- Holds the rings of a finger guard over an 80 mm fan duct. Two of these carry one guard, and each pump has two guards.
- Datum: the guard's centre, on the flat face it is clamped to.
- Rods: four M4 rods on a 71.5 mm square. Nuts 7 mm across flats, tightened to 1 N m, bear directly on the guard at the upper two.
- Rings: five, of 1.5 mm wire, with mean diameters of 15.5, 30.5, 45.5, 60.5 and 75.5 mm. Their mid-plane is 1 mm above the face, which they must not touch.
- On the front guard, a sheet-metal wall lies 1.5 mm above the face. On the diagonals its edge is 43 mm from the centre.
- Load: a finger's push. Air must pass freely.
- Dry indoor air, in plain view.
- 1200 a year.

Two straight wires on the diagonals would cross at the centre and lie one on top of the other. I bend each wire into a V instead, with a 5.5 mm radius at its point. Two equal Vs set point to point reach all four rods and stay in one plane, 3 mm apart.

The rings are welded under the legs, on the side of the clamping face. Straight legs at the height of the eyes would push the rings into that face. So each leg steps down 1.7 mm to its eye, which leaves the rings 0.2 mm clear. The step begins 38 mm from the centre, just outside the weld to the largest ring, and is complete before the sheet wall starts at 43 mm.

Each eye is 5.1 mm inside, which passes an M4 rod. The crest of its wire runs at 6.6 mm diameter, still under a 7 mm nut.

Mild steel wire of 1.5 mm bends and resistance-welds easily; the tightest inside radius is one wire thickness. The finished guard is chromed.

The model, in CadQuery:

```python
"""Guard strut.

The origin is the guard's centre in the mid-plane of the straight legs,
2.45 mm above the clamping face; +Z points away from that face.
"""

from math import acos, cos, degrees, radians, sin, sqrt
import cadquery as cq

FAN_HOLES = 71.5
ROD_X = FAN_HOLES / 2
WIRE = 1.5
APEX_R, CRANK, CRANK_FROM, CRANK_TO = 5.5, 1.7, 38.5, 41.8
WIRE_BEND, EYE_R, EYE_ARC = 2.25, 3.3, 280


def guard_strut_path():
    """A V on the fan's diagonals, cranked back outside the rings, with an eye at each end."""
    diagonal = cq.Plane(origin=(0, 0, 0), xDir=(1, 1, 0), normal=(0, 0, 1))
    neck = ROD_X * sqrt(2) - sqrt((WIRE_BEND + EYE_R) ** 2 - WIRE_BEND ** 2)
    swing = degrees(acos(WIRE_BEND / (WIRE_BEND + EYE_R)))

    def on_circle(x, y, radius, angle):
        a = radians(angle)
        return diagonal.toWorldCoords((x + radius * cos(a), y + radius * sin(a), -CRANK))

    def mirrored(points):
        return [cq.Vector(-p.x, p.y, p.z) for p in reversed(points)]

    def bent(points):
        return cq.Wire.makePolygon(points).fillet(WIRE_BEND).Edges()

    arc = cq.Edge.makeThreePointArc

    leg = [
        diagonal.toWorldCoords(p)
        for p in [(APEX_R, 0, 0), (CRANK_FROM, 0, 0), (CRANK_TO, 0, -CRANK), (neck, 0, -CRANK)]
    ]
    eye = [on_circle(neck, WIRE_BEND, WIRE_BEND, a) for a in (-90, -90 + swing / 2, -90 + swing)]
    eye += [
        on_circle(ROD_X * sqrt(2), 0, EYE_R, 90 + swing - a) for a in (EYE_ARC / 2, EYE_ARC)
    ]
    left_leg, left_eye = mirrored(leg), mirrored(eye)

    return cq.Wire.assembleEdges(
        [
            arc(*left_eye[:3]),
            arc(*left_eye[2:]),
            *bent(left_leg),
            arc(left_leg[-1], cq.Vector(0, APEX_R * sqrt(2) - APEX_R, 0), leg[0]),
            *bent(leg),
            arc(*eye[:3]),
            arc(*eye[2:]),
        ]
    )


path = guard_strut_path()
d = WIRE

result = (
    cq.Workplane(cq.Plane(origin=path.positionAt(0), normal=path.tangentAt(0)))
    .circle(d / 2)
    .sweep(path, transition="transformed")
)
```
